- Closes the tub of an outdoor patrol robot, and carries its drive electronics, upper body and cover feet.
- Datum: x rearward from the middle axle, y to the right from the centre line, z up from the tub's rim.
- Tub: walls at y ±178, from x -300 to 280. M5 nuts in its rim at x -285, -95 and 140, y ±198. Air leaves through eight rim slots, 54 x 14, at x -153, -44, 100 and 185, y ±196, and two rain-water hoses through 14 mm holes at x -112, y -196 and x 55, y 196.
- Knee caps over the dampers hang under the rim on twelve M4 screws, which pass deck and rim at x -220, -196, 10, 34, 240 and 264, y ±200.
- Chest cover: its bracket stands on M4 screws at x -246, y ±24. Two air sensors at x 330, y ±82 reach down through the sheet with 16 mm probes.
- Four 20 mm posts with M6 threads at x -120 and 85, y ±120, carry 25 kg, centred 0.5 m above the deck and braked at up to 8 m/s².
- Side covers: inner faces at y ±219.5; M4 screws at x -190, -15 and 160, z 22. Their front walls screw to two 12 mm blocks on the deck, each held from below by an M4 screw at x -240, y ±159.
- Cables come up from the tub through eight rubber grommets in 32 mm holes, at x -178, -70 and 38, y ±148, and at x 200, y ±140.
- Rear shell: inner face at x 392.5; M4 screws at y ±160, z 22.
- Two 80 mm fans on top, at x 326, y ±145, draw outside air from below. Their blades start 8 mm above the sheet. Fingers must stay out.
- Rain and splash from below; 100 a year.

One sheet can be lid, tray and cover mount at once, so I cut and bend it from 3 mm aluminium 5052 and powder coat it.

Three flanges, 34 mm high, turn up against the inner faces of the covers: one on each side and one at the rear. Pressed-in M4 nuts take the cover screws from outside. The flanges stop short of each other, so no corner needs welding.

Behind the tub the sheet runs on in the open, and there the fans stand. Ten slots under each, 4 mm wide with 2.5 mm ribs, are cut with the outline as finger guards. Seven slots of 6.5 mm wouldn't keep fingers out: for slots that wide ISO 13857 asks for at least 20 mm to the blades, and from the sheet's underside there are 3 + 8 = 11. Slots of 4 mm need only 2 mm, and keep 40 / 45.5 = 88% of the wider ones' opening. The eight air slots repeat those in the tub's rim.

In braking a post presses with up to 61 + 25 x 8 x 0.5 / 0.205 / 2 = 305 N, 58 mm inside the tub's wall. Over 100 mm of sheet that is 115 MPa; it yields at about 190. Nut holes for the electronics come from the same cut.

The model, in FreeCAD:

```python
"""Deck. Here z is measured from the ground: the tub's rim, where the brief's z starts, is at 315."""

import math
import FreeCAD as App
import Part
from FreeCAD import Vector

X, Y, Z = Vector(1, 0, 0), Vector(0, 1, 0), Vector(0, 0, 1)
CLEARANCE = {3: 3.4, 4: 4.5, 5: 5.5, 6: 6.6, 8: 9}  # ISO 273, medium
CLINCH = {3: (4.2, 6.3, 1.5), 4: (5.4, 7.9, 2), 5: (6.4, 8.7, 2)}  # self-clinching nuts: hole, body, height


def sin(degrees):
    return math.sin(math.radians(degrees))


def cos(degrees):
    return math.cos(math.radians(degrees))


def tan(degrees):
    return math.tan(math.radians(degrees))


def both(points):
    """Each point and its mirror image across y = 0."""
    return [(x, side * y) for x, y in points for side in (-1, 1)]


def shifted(points, by):
    return [(x + by[0], y + by[1]) for x, y in points]


def corners(x, y):
    return both([(-x, y), (x, y)])


AXLE_PITCH = 230
AXLES = {"front": -AXLE_PITCH, "middle": 0, "rear": AXLE_PITCH}
LEG_L = 150
LEG_ANGLE = 32
PIVOT_AHEAD = LEG_L * sin(LEG_ANGLE)
BLOCK_ANGLE = 42
BLOCK_L = 137
KNEE_SCREWS = [(-12, 22), (12, 22)]
KNEE_X = [x - PIVOT_AHEAD + BLOCK_L * cos(BLOCK_ANGLE) for x in AXLES.values()]
SHEET_T, BEND_R = 3.04, 4
TUB_HALF = 178
TUB_TOP = 315
NOSE_TOP_X = -300
COVER_T = 2.5
COVER_HALF = 222
SPINE_HALF = 81
COVER_DRAFT = 4
COVER_FRONT, COVER_REAR, COVER_CORNER = -254, 205, -218
DECK_TOP = TUB_TOP + SHEET_T
SHELL_REAR = 395
SHELL_DRAFT = 3
CHEST_FOOT_SCREWS = both([(-246, 24)])
FLANGE_H, FLANGE_SCREW = 34, 22
DECK_SCREWS = both([(x, 198) for x in (-285, -95, 140)])
COVER_SCREW_X = (-190, -15, 160)
COVER_BLOCK = 12
COVER_BLOCK_Y = 160
POST_X = (-120, 85)
POST_Y = 120
POSTS = both([(x, POST_Y) for x in POST_X])
SHELL_SCREWS = [(side * 160, TUB_TOP + FLANGE_SCREW) for side in (-1, 1)]  # into the deck near the shell's corners
DRAIN_OUTLETS = [(-112, -196), (55, 196)]
HOSE_D = 12
VENT_SLOT, VENTS = (54, 14), both([(x, 196) for x in (-153, -44, 100, 185)])  # the fans' air leaves downward here
GROMMET_HOLE = 32
DRIVER_X, WHEEL_LEAD_Y = (-178, -70, 38), 148
DECK_GROMMETS = [*both([(x, WHEEL_LEAD_Y) for x in DRIVER_X]), (200, -140), (200, 140)]
FAN_HOLES = corners(35.75, 35.75)
FANS = both([(326, 145)])
PROBES = both([(330, 82)])
PROBE_D = 16
POWER_BOARD_AT = (175, 0)
POWER_BOARD_HOLES = [*corners(65, 95), (-65, 0), (65, 0), (0, 0)]

# feet and their screws' size
UNITS = {
    "Wheel driver": (corners(34, 81), 4),
    "Converter": ([(0, -43), (0, 43)], 4),
    "Climate sensor": ([(-23, 0), (23, 0)], 3),
    "Gas sensor": ([(-23, 0), (23, 0)], 3),
}
DECK_UNITS = [*[("Wheel driver", (x, 0)) for x in DRIVER_X], ("Converter", (322, 0)), *zip(("Climate sensor", "Gas sensor"), PROBES)]
KNEE_HOLES = both([(x + u, TUB_HALF + v) for x in KNEE_X for u, v in KNEE_SCREWS])
FAN_SCREWS = FAN_HOLES[::3]


def box(x0, x1, y0, y1, z0, z1):
    return Part.makeBox(x1 - x0, y1 - y0, z1 - z0, Vector(x0, y0, z0))


def rounded(shape, radius, chosen):
    """The shape with a fillet on each edge whose centre is chosen."""
    return shape.makeFillet(radius, [e for e in shape.Edges if chosen(e.CenterOfMass)])


def bore(d, at):
    """Cutters for round holes through the deck's sheet."""
    return [Part.makeCylinder(d / 2, SHEET_T + 2, Vector(x, y, TUB_TOP - 1), Z) for x, y in at]


def slots(length, width, radius, at):
    """Cutters for slots with rounded corners through the deck's sheet."""
    slot = box(-length / 2, length / 2, -width / 2, width / 2, TUB_TOP - 1, DECK_TOP + 1)
    slot = rounded(slot, radius, lambda c: abs(c.z - middle) < 0.1)
    return [slot.translated(Vector(x, y, 0)) for x, y in at]


def cover_block_seats():
    """On the deck, each behind a side cover's front wall."""
    x = COVER_FRONT + (COVER_BLOCK_Y - SPINE_HALF) * tan(COVER_DRAFT)
    behind = COVER_T + COVER_BLOCK / 2
    return both([(x + behind * cos(COVER_DRAFT), COVER_BLOCK_Y - behind * sin(COVER_DRAFT))])


side, rear = COVER_HALF - COVER_T - SHEET_T / 2, SHELL_REAR - COVER_T - SHEET_T / 2
inset, middle, top = BEND_R + SHEET_T / 2 + 1.5, TUB_TOP + SHEET_T / 2, TUB_TOP + FLANGE_H
half, taper = side - inset, (SHELL_REAR - COVER_REAR) * tan(SHELL_DRAFT) - 4

# flat sheet
outline = [(NOSE_TOP_X, -half), (COVER_REAR, -half), (rear - inset, taper - half), (rear - inset, half - taper), (COVER_REAR, half), (NOSE_TOP_X, half)]
points = [Vector(x, y, TUB_TOP) for x, y in outline]
sheet = Part.Face(Part.makePolygon(points + points[:1])).extrude(Z * SHEET_T)
sheet = rounded(sheet, 22, lambda c: abs(c.z - middle) < 0.1 and c.x > rear - inset - 1)
sheet = rounded(sheet, 6, lambda c: abs(c.z - middle) < 0.1 and c.x < NOSE_TOP_X + 1)

# side flanges
start, end = COVER_CORNER + 10, COVER_REAR - 5
outer, inner = side + SHEET_T / 2, side - SHEET_T / 2
side_bends = lambda c: c.z < DECK_TOP + 1 and abs(c.y) > half
sides = rounded(box(start, end, -outer, outer, TUB_TOP, top), BEND_R + SHEET_T, side_bends)
sides = sides.cut(rounded(box(start - 1, end + 1, -inner, inner, DECK_TOP, top + 1), BEND_R, side_bends))

# rear flange
rear_bend = lambda c: c.z < DECK_TOP + 1 and c.x > rear - 5
back = rounded(box(rear - 30, rear + SHEET_T / 2, -170, 170, TUB_TOP, top), BEND_R + SHEET_T, rear_bend)
back = back.cut(rounded(box(rear - 31, rear - SHEET_T / 2, -171, 171, DECK_TOP, top + 1), BEND_R, rear_bend))

deck = sheet.multiFuse([sides, back]).removeSplitter()

holes = [Part.makeCylinder(CLINCH[4][0] / 2, 2 * COVER_HALF, Vector(x, -COVER_HALF, TUB_TOP + FLANGE_SCREW), Y) for x in COVER_SCREW_X]
holes += [Part.makeCylinder(CLINCH[4][0] / 2, SHELL_REAR - rear + SHEET_T, Vector(rear - SHEET_T, y, z), X) for y, z in SHELL_SCREWS]
holes += bore(6.5, DECK_SCREWS)
holes += bore(CLEARANCE[6], POSTS)
holes += bore(5, KNEE_HOLES)
holes += bore(GROMMET_HOLE, DECK_GROMMETS)
holes += bore(PROBE_D + 1, PROBES)
holes += bore(5, cover_block_seats())
# the ways out for air and for the drain hoses
holes += slots(*VENT_SLOT, 3, VENTS)
holes += bore(HOSE_D + 2, DRAIN_OUTLETS)
holes += bore(CLINCH[3][0], shifted(POWER_BOARD_HOLES, POWER_BOARD_AT))
holes += bore(CLINCH[4][0], CHEST_FOOT_SCREWS + [p for fan in FANS for p in shifted(FAN_SCREWS, fan)])
for name, at in DECK_UNITS:
    feet, m = UNITS[name]
    holes += bore(CLINCH[m][0], shifted(feet, at))
holes += slots(62, 4, 1.5, [(x, y + 6.5 * (k + 0.5)) for x, y in FANS for k in range(-5, 5)])  # finger guards: the blades are too near for slots of 6.5 mm

result = deck.cut(holes)
Part.show(result)
```
